Inside a conveyor tube of 248 bore, a 30 mm shaft needs support on the tube's axis. Your piece is the lower half of that bearing block. Three per machine, 450 a year.

Interfaces, from the axis:
- The bush is split maple, 44 outside where it seats. Its end flanges are 56 across and 20.4 apart, and they locate it lengthwise.
- A cap closes over the bush from above. It is 104 wide, its underside is 0.5 above the axis, and two M8 screws hold it, 40 to either side.
- The tube has an 11 mm hole on each side at axis height, for an M10 screw from outside.

The load is 0.8 kN downward: the screw's weight, doubled for road shock. Granules must pass above and below, so block as little of the bore as you can. The bush is changed in place by lifting the cap. Fertilizer is all round it.

The block is a narrow bar across the tube with a half-round saddle in its middle. It is laser-cut from 20 mm 304 stainless plate. At 20 it fits between the bush's flanges with 0.4 of play, but rolled plate can come about 1 mm thicker, and then the bush doesn't go on. So the plate is measured, and blocks over 20.2 are milled to 20 round the saddle, 60 across, where the flanges run.

The arms are 24 high, so most of the bore stays open. A recess 108 wide takes the 104 cap. Below the bush 14 of metal remains. As a simple beam over 248, 0.8 kN bends it with 50 Nm there, which is 76 MPa.

Beside the saddle the foot is 22 deep, giving the M8 cap screws a long thread. Each end is tapped M10, 30 deep, so that the outside screws draw on solid metal and no nut lies among the granules.

The ends are cut to a radius of 123.8, just under the bore, and dressed to the actual tube when the block is fitted. Tumbling removes the cutting burrs.

The part in CadQuery (millimetres):

```python
"""Hanger. A plummer block across the tube; its ends are dressed to the bore when it is fitted."""

import cadquery as cq

TUBE = 254
TUBE_T = 3
BORE = TUBE - 2 * TUBE_T
HANGER_T = 20
HANGER_BUSH = (44, 56, 30)
CAP_BOLT_X = 40
CAP_T = 12


def seat(point, way):
    """A place at the point, with z along the way."""
    return cq.Plane(origin=point, normal=way)


def drilled(piece, d, way, points, depth=400):
    """The piece with holes through these points."""
    for p in points:
        piece = piece.cut(cq.Workplane(seat(p, way)).circle(d / 2).extrude(depth / 2, both=True))
    return piece


Y = (0, 1, 0)


def tapped_blind(piece, d, depth, places):
    """Blind threads; each place has its z pointing out of the hole."""
    for place in places:
        piece = piece.cut(cq.Workplane(place).circle(d / 2).extrude(-depth))
        piece = piece.cut(cq.Workplane(place).circle(0.425 * d).extrude(-(depth + d / 2)))
    return piece


HANGER_TAP = 30
HANGER_FOOT = 22

# room for the cap
cap_room = (
    cq.Workplane("XY")
    .moveTo(0, TUBE / 2)
    .rect(2 * CAP_BOLT_X + 28, TUBE)
    .extrude(HANGER_T, both=True)
)

bar = (
    cq.Workplane("XY")
    .rect(TUBE, 2 * CAP_T)
    .extrude(HANGER_T / 2, both=True)
    .moveTo(0, -HANGER_FOOT / 2)
    .rect(2 * CAP_BOLT_X + 52, HANGER_FOOT)
    .extrude(HANGER_T / 2, both=True)
    .moveTo(0, 0)
    .circle(HANGER_BUSH[0] / 2 + 14)
    .extrude(HANGER_T / 2, both=True)
    .cut(cap_room)
    .intersect(cq.Workplane("XY").circle(BORE / 2 - 0.2).extrude(HANGER_T, both=True))
    .cut(cq.Workplane("XY").circle(HANGER_BUSH[0] / 2).extrude(HANGER_T, both=True))
)
tapped = drilled(bar, 8, Y, [(s * CAP_BOLT_X, 0, 0) for s in (-1, 1)])

result = tapped_blind(tapped, 10, HANGER_TAP, [seat((s * BORE / 2, 0, 0), (s, 0, 0)) for s in (-1, 1)])
```
